Bare solder points at up to 440 V lie just above the earthed steel floor of a power unit. Design the insulation between them.

Datum: middle of the case's lower front edge; x right, y rearward, z up. The floor's upper face is z 1, and the steel ends at y 515. Side steel starts at x −34.75 and 33.65; on the left a flange hangs down to z 29.5. The board spans x −33.5 to 33 and ends at y 516; its underside is z 4; leads reach down to z 2.8, live screw heads to 2.35. Cover from y 70 rearward. Standoffs, 4.2 mm wide, stand at (4.5, 172), (2.5, 284.5), (−3.5, 366), (−5, 493) and (29, 497). Two 25 mm square heat pads must touch the steel at (15.9, 401) and (13, 481). Grille flanges fill the sides behind y 503. Flame-retardant; 100,000 a year.

Flame-retardant polycarbonate film, 0.4 mm thick, leaves 1.4 mm of air under the leads and 0.95 mm under the screw heads. It is cut on a steel-rule die and folded hot into a tray, so floor and sides are one sheet with no seam at the corners.

The tray is 68.2 mm wide outside, which fits round the board and inside the side steel. Its walls rise to z 29, just under the hanging flange. They stop at y 500, ahead of the grille's flanges, while the floor runs on to y 516.5: past the steel's cut edge and 0.5 mm past the board.

Holes of 4.8 mm clear the standoffs by 0.3 mm all round. Two 26 mm windows with 1 mm corner radii let the heat pads touch bare steel, because film under them would hold back the heat. In those windows only the soft pads lie between leads and steel.

The model, in FreeCAD:

```python
"""Liner."""

import FreeCAD as App
import Part
from FreeCAD import Vector

W = 73.5
H = 40
T = 1
OUT = W / 2
STANDOFF_D = 4.2
PLAIN_MOUNTS, EARTH_MOUNTS = [(-28, 44), (28, 44), (4.5, 172), (2.5, 284.5), (29, 497)], [(-3.5, 366), (-5, 493)]
MOUNTS = PLAIN_MOUNTS + EARTH_MOUNTS
LINER_T, LINER_R, LINER_XS, LINER_H, LINER_YS, LINER_WALL_END = 0.4, 1, (-34.7, 33.5), 29, (69.5, 516.5), 500
RECTIFIER_X = 15.9
RECTIFIER_FET_Y = 401
GAP_PAD = 25
GAP_PADS = [(RECTIFIER_X, RECTIFIER_FET_Y), (13, 481)]


def block(xs, ys, zs):
    """A box between limits."""
    spans = (xs, ys, zs)
    return Part.makeBox(*[abs(b - a) for a, b in spans], Vector(*[min(span) for span in spans]))


def trough(inset, radius):
    """A block with its long bottom edges rounded, inset at the sides and bottom."""
    xs = (LINER_XS[0] + inset, LINER_XS[1] - inset)
    body = block(xs, LINER_YS, (T + inset, LINER_H))
    edges = [e for e in body.Edges if e.BoundBox.YLength > 1 and e.BoundBox.ZMax < LINER_H / 2]
    return body.makeFillet(radius, edges)


liner = trough(0, LINER_R + LINER_T).cut(trough(LINER_T, LINER_R))

for s, x in zip((-1, 1), LINER_XS):  # clear of the grille's flanges
    liner = liner.cut(block((x - s * (LINER_T + LINER_R), s * OUT), (LINER_WALL_END, LINER_YS[1]), (0, H)))

holes = [
    Part.makeCylinder(STANDOFF_D / 2 + 0.3, LINER_T, Vector(u, v, T))
    for u, v in MOUNTS
    if v > LINER_YS[0]
]

windows = []
for u, v in GAP_PADS:
    half = (GAP_PAD + 1) / 2
    window = block((u - half, u + half), (v - half, v + half), (T, T + LINER_T))
    windows.append(window.makeFillet(1, [e for e in window.Edges if e.BoundBox.ZLength > LINER_T / 2]))

result = liner.cut(holes + windows)
Part.show(result)
```
